We need the turning race of a wrist gear's output bearing, to which the internal gear ring and the tool are bolted, for 60 N m of tilt and 35 N m of torque. Let heights start at its lower face, which looks at a flexing diaphragm 1 mm below: crossed rollers, 4 mm across on a 50 mm circle, run at 3.9 mm inside an outer race of 51 mm bore; a lip seal rubs on a 49 mm diameter between 7.9 and 12.9 mm, at 39 rpm; the gear ring rests at 14.1 mm, centres by a 37.98 mm spigot 3 mm long with a 38 x 0.6 O-ring round its root, and is held by M3 screws at twelve places on a 44 mm circle. A toothed sleeve 35.8 mm across must pass through the middle at assembly, and the yearly number is 6,000.

Rollers want hard flanks, while twelve M3 threads want tough metal. Bearing tube in 100Cr6 gives both: turned and tapped, then hardened on the raceway only, with a 1 mm skin left after grinding.

The bore is 36.8 mm, so the sleeve passes with 0.5 mm each side. From the relief at the raceway's root to this bore, 3.5 mm of wall remains. At the top the bore opens to 38 mm for 4.5 mm, deeper than the spigot, so the gear ring always rests on its face. A slim flare leads the spigot in, and a step 0.45 mm deep makes room for the O-ring.

Threads are 6 mm deep in 7 mm holes, whose ends stay about 1.5 mm from the raceway's flank. The seal runs straight on the ground outside: at 39 rpm it rubs at only 0.1 m/s.

The model, in CadQuery:

```python
"""Inner ring. Origin: the middle of the face toward the diaphragm."""

import math

import cadquery as cq

EDGE = 0.5
LEAD_IN = 0.3
ENTRY_L, ENTRY_FLARE = 0.5, 0.12  # a slim lead-in where the wall has no room for 45 degrees
SCREW_D, SCREW_PITCH = 3, 0.5
THREAD_DEPTH, TAP_DRILL_DEPTH = 6, 7
TAP_DRILL_D = SCREW_D - SCREW_PITCH
OUTPUT_PCD, OUTPUT_PLACES = 44, 12
GLAND_D, GLAND_DEPTH = 39.7, 0.45
RING_H = 14.1
INNER_D, INNER_BORE, INNER_RAISE = 49, 36.8, 1
INNER_PILOT_DEPTH = 4.5
ROLLER_PCD = 50
ROLLER_D = 4
RACE_H = 4.9  # above the outer ring's lower face
RELIEF_W, RELIEF_REACH = 1, 3.1
SPIGOT_D = 38


def chamfered(corners):
    """(radius, z) points of a turned contour from its corners: (diameter, z) or (diameter, z, chamfer)."""
    spots = [cq.Vector(corner[0] / 2, corner[1]) for corner in corners]
    points = []
    for k, (spot, corner) in enumerate(zip(spots, corners)):
        sides = (spots[k - 1], spots[(k + 1) % len(spots)])
        points += [spot + (side - spot).normalized() * corner[2] for side in sides] if corner[2:] else [spot]
    return [(point.x, point.y) for point in points]


def turned(*corners):
    return cq.Workplane("XZ").polyline(chamfered(corners)).close().revolve(360, (0, 0, 0), (0, 1, 0))


def raceway(z, x=ROLLER_PCD / 2):
    """The square channel of the crossed rollers, with a grinding relief at both roots."""
    section = cq.Workplane("XZ").center(x, z)
    channel = section.polygon(4, ROLLER_D * math.sqrt(2)).revolve(360, (-x, 0, 0), (-x, 1, 0))
    relief = section.rect(2 * RELIEF_REACH, RELIEF_W).revolve(360, (-x, 0, 0), (-x, 1, 0), combine=False)
    return channel.union(relief)


step_z = RING_H - INNER_PILOT_DEPTH
ring = turned(
    (INNER_BORE, 0, EDGE), (INNER_D, 0, LEAD_IN), (INNER_D, RING_H, LEAD_IN), (GLAND_D, RING_H),
    (GLAND_D, RING_H - GLAND_DEPTH), (SPIGOT_D + 2 * ENTRY_FLARE, RING_H - GLAND_DEPTH), (SPIGOT_D, RING_H - GLAND_DEPTH - ENTRY_L),
    (SPIGOT_D, step_z), (INNER_BORE, step_z - (SPIGOT_D - INNER_BORE) / 2))
ring = ring.cut(raceway(RACE_H - INNER_RAISE))
for diameter, depth in ((TAP_DRILL_D, TAP_DRILL_DEPTH), (SCREW_D, THREAD_DEPTH)):
    ring = (
        ring.faces(">Z").workplane(origin=(0, 0, RING_H))
        .polarArray(OUTPUT_PCD / 2, 0, 360, OUTPUT_PLACES)
        .hole(diameter, depth)
    )

result = ring
```
